A wheeled wet-process machine of up to 200 kg is lifted off its castors by four screw feet. This part joins one foot to the base frame.

It sits under a base tube 40 mm wide with a 3 mm wall. The tube's underside is 108 mm above the floor while the castors bear. An 11 mm hole in that wall, 15 mm from the tube's inner side, lets the stud rise into the tube.

The foot has an M10 stud 80 mm long, which starts 24 mm above the floor, and a 5 mm locknut under this part. From there it must run down 15 mm and keep 10 mm of thread engaged. For wheeling it is raised 20 mm; the stud's hexagon then stands 64 mm below the tube.

On an uneven, wet floor two feet may carry everything, 1,000 N each. Make 600 a year.

A 3 mm tube wall holds only two turns of an M10 thread, so the foot needs a longer nut that becomes part of the frame. This is a piece of 20 mm bright 304 bar, 30 mm long, tapped M10 right through in a jig and welded under the tube.

The length follows from the travel. With the castors on the floor the stud's tip is at 24 + 80 = 104 mm, and the boss begins at 78 mm, so 26 mm are engaged. After running down 15 mm, 11 mm remain. Raised by 20 mm, the stud passes through the boss into the tube, and boss and locknut take 35 of the 64 mm above the hexagon.

The 20 mm diameter leaves 5 mm of steel round the thread, and room for the weld beside it. The load is light: 1,000 N / 236 mm² = 4 MPa. 304 is passivated after welding, for the wet floor.

The model, in build123d:

```python
"""Leveller boss. Its foot is run down on site, so that the bowls drain and the machine does not creep on its castors.
z = 0 is the boss's lower end, where the locknut bears; its top, at z = 30, is welded to the tube's underside."""

from build123d import *

LEVELLER_BOSS = (20, 30)
LEVELLER_STUD = (10, 80)


def outline(corners):
    """A sketch through corners (x, y) or (x, y, radius)."""
    if sum(a[0] * b[1] - b[0] * a[1] for a, b in zip(corners, [*corners[1:], corners[0]])) < 0:
        corners = corners[::-1]
    with BuildSketch() as sketch:
        Polygon(*[c[:2] for c in corners], align=None)
        for x, y, r in [c for c in corners if len(c) > 2 and c[2]]:
            fillet(sketch.vertices().sort_by_distance((x, y, 0))[0], r)
    return sketch.sketch


def turn(profile, mode=Mode.ADD):
    """Revolves corners (diameter, z) or (diameter, z, radius) about z."""
    revolve(Plane.XZ * outline([(p[0] / 2, *p[1:]) for p in profile]), Axis.Z, mode=mode)


def turned(profile):
    with BuildPart() as piece:
        turn(profile)
    return piece.part


d = LEVELLER_BOSS[0]
bore = LEVELLER_STUD[0]
length = LEVELLER_BOSS[1]

result = turned([(bore, 0), (d, 0), (d, length), (bore, length)])
```
